A gripper's left jaw is turned by a toothed part clamped beneath it, which is yours to design. The datum is the jaw's pivot.

The driving wheel's axis is 28.8 mm behind and 8.5 mm to the right, 30 mm away in all. The ratio is 1 to 1. The wheel has round-tipped teeth 36 degrees apart, 4.5 mm thick, reaching 17.55 mm from its axis. With the jaws closed, a gap between two of them faces you. Opening swings your part 61.5 degrees, its front moving to the left.

Two M3 screws hold it to the jaw, on washers: one on the pivot, one 9 mm ahead. The end of another M3 screw stands in your layer, 17 mm to the right of the pivot; it may serve as the stop at full opening but must not be met sooner. Torque reaches 0.16 N m. 3,000 a year, no tooling.

A complete wheel would jam. Its teeth reach 17.55 mm, and the neighbouring screw stands at 17 mm. So only five teeth are cut, starting with the one that faces the driving wheel when the jaws are closed. That first tooth meets the screw at 61.5 degrees and becomes the opening stop. One more tooth on that side would meet it after 25.5.

The pitch radius is 15 mm, half the distance between the axes. The teeth are coarse, with round tips and 0.6 mm root fillets, which suits laser-cut 3 mm acrylic. At stall, 9.1 N at a tip, 5.5 mm above a 3.5 mm thick root, gives about 8 MPa.

Elsewhere the outline is a plain disc of 12 mm radius. A lobe of 4 mm radius around the front screw keeps 2.4 mm of wall. Both holes are 3.2 mm.

The model, in CadQuery:

```python
"""Jaw gear."""

import cadquery as cq
from math import acos, asin, cos, degrees, hypot, radians, sin

T = 3
M3 = 3
PIVOT_PLAY = 0.2
PIVOT = M3 + PIVOT_PLAY
LOBE_R = 4
JAW_X = 8.5
GEAR_R, GEAR_TEETH, GEAR_TOOTH = 15, 10, 4.5
GEAR_SCREW = 9  # ahead of the jaw's pivot
GEAR_RISE = 0.3
ROOT_GAP, ROOT_R = 0.4, 0.6  # room under the tip; root fillet
MESH_ANGLE = degrees(acos(-JAW_X / (2 * GEAR_R)))  # from the left jaw's pivot to the driving wheel's axis


def polar(r, angle):
    return r * cos(radians(angle)), r * sin(radians(angle))


def gear(pitch_r, tooth, rise, angles):
    """Clock-type teeth: radial flanks and a round tip."""
    centre = pitch_r + rise
    half = asin(tooth / 2 / centre)
    root = pitch_r - rise - tooth / 2 - ROOT_GAP
    body = cq.Workplane("XY").circle(root).extrude(T)
    for angle in angles:
        left, right = (polar(centre * cos(half), angle + sign * degrees(half)) for sign in (1, -1))
        body = body.union(
            cq.Workplane("XY")
            .lineTo(*right)
            .threePointArc(polar(centre + tooth / 2, angle), left)
            .close()
            .extrude(T)
        )
    return (
        body.edges("|Z")
        .filter(lambda e: abs(hypot(e.Center().x, e.Center().y) - root) < 0.01)
        .fillet(ROOT_R)
    )


wheel = gear(GEAR_R, GEAR_TOOTH, GEAR_RISE, [MESH_ANGLE - k * 360 / GEAR_TEETH for k in range(5)])
lobe = cq.Workplane("XY").center(0, -GEAR_SCREW).circle(LOBE_R).extrude(T)

result = (
    wheel.union(lobe)
    .faces(">Z")
    .workplane(origin=(0, 0, T))
    .pushPoints([(0, 0), (0, -GEAR_SCREW)])
    .hole(PIVOT)
)
```
